Where each arm of a spraying drone leaves the body, rain and spray must be kept out. I need the piece that closes that gap: four to a drone, 12,000 a year.

The arm is a tube 40 mm round with four flats 37 mm apart. It passes square through the middle of a 46 mm hole in the cover. The cover's wall is 2.4 mm thick. It is made in an upper and a lower half that meet at the arm's axis, and each leans inward by 0.6 mm over the hole's radius. The piece is dropped into the lower half before the arm is pushed through from outside; the upper half closes over it later.

Inside the body there is 5.1 mm of room within 25 mm of the arm's axis, measured from the wall's outer face at the joint: the edge of a plate lies there, 23 to 25 mm below the axis. Outside, the arm is bare for 90 mm. The arm flexes a little in flight, and the cover must not carry it.

It has to seal against a moving tube and a joint between two covers, so it is one soft ring of EPDM, which stands weather and water.

The bore copies the tube's flatted section, 1 mm smaller across, so the rubber grips all round, flats included. A plain round bore would leave gaps at the flats.

A groove 46 mm in diameter sits on the edge of the hole. It is 3.2 mm wide, because the 2.4 mm wall and its 0.6 mm lean together take up 3 mm. The outer flange is 54 mm across and 4 mm thick, so it covers the hole's edge and the ends of the joint by 4 mm. The inner one is 50 mm across and only 1.5 mm thick. It ends 4.7 mm behind the wall's face and clears the plate's edge by 0.4 mm; a flange 2 mm thick would end at 5.2 mm and run 0.1 mm into it. The outer rim is rounded to 2 mm. The piece is pressed in a two-part mould round a core with the arm's section.

The model, in CadQuery:

```python
"""Collar."""

import cadquery as cq

ARM_HOLE_D = 46
COLLAR_D, COLLAR_OUT, COLLAR_GROOVE, COLLAR_IN_D, COLLAR_IN = 54, 4, 3.2, 50, 1.5  # the inner flange is thin, to clear the plate's edge
COLLAR_GRIP = 1
INNER_D = 40
INNER_FLATS = 37


def flatted(d, flats, amount):
    """A circle with four flats: the inner arm's section, extruded both ways along X."""
    return (
        cq.Workplane("YZ")
        .circle(d / 2)
        .extrude(amount, both=True)
        .intersect(cq.Workplane("XY").box(2 * amount, flats, flats))
    )


groove, back = -COLLAR_GROOVE, -COLLAR_GROOVE - COLLAR_IN

result = (
    cq.Workplane("XY")
    .polyline([(back, 0), (back, COLLAR_IN_D / 2), (groove, COLLAR_IN_D / 2), (groove, ARM_HOLE_D / 2), (0, ARM_HOLE_D / 2),
               (0, COLLAR_D / 2), (COLLAR_OUT, COLLAR_D / 2), (COLLAR_OUT, 0)])
    .close()
    .revolve(360, (0, 0, 0), (1, 0, 0))
    .faces(">X")
    .edges()
    .fillet(2)
    .cut(flatted(INNER_D - COLLAR_GRIP, INNER_FLATS - COLLAR_GRIP, 10))
)
```
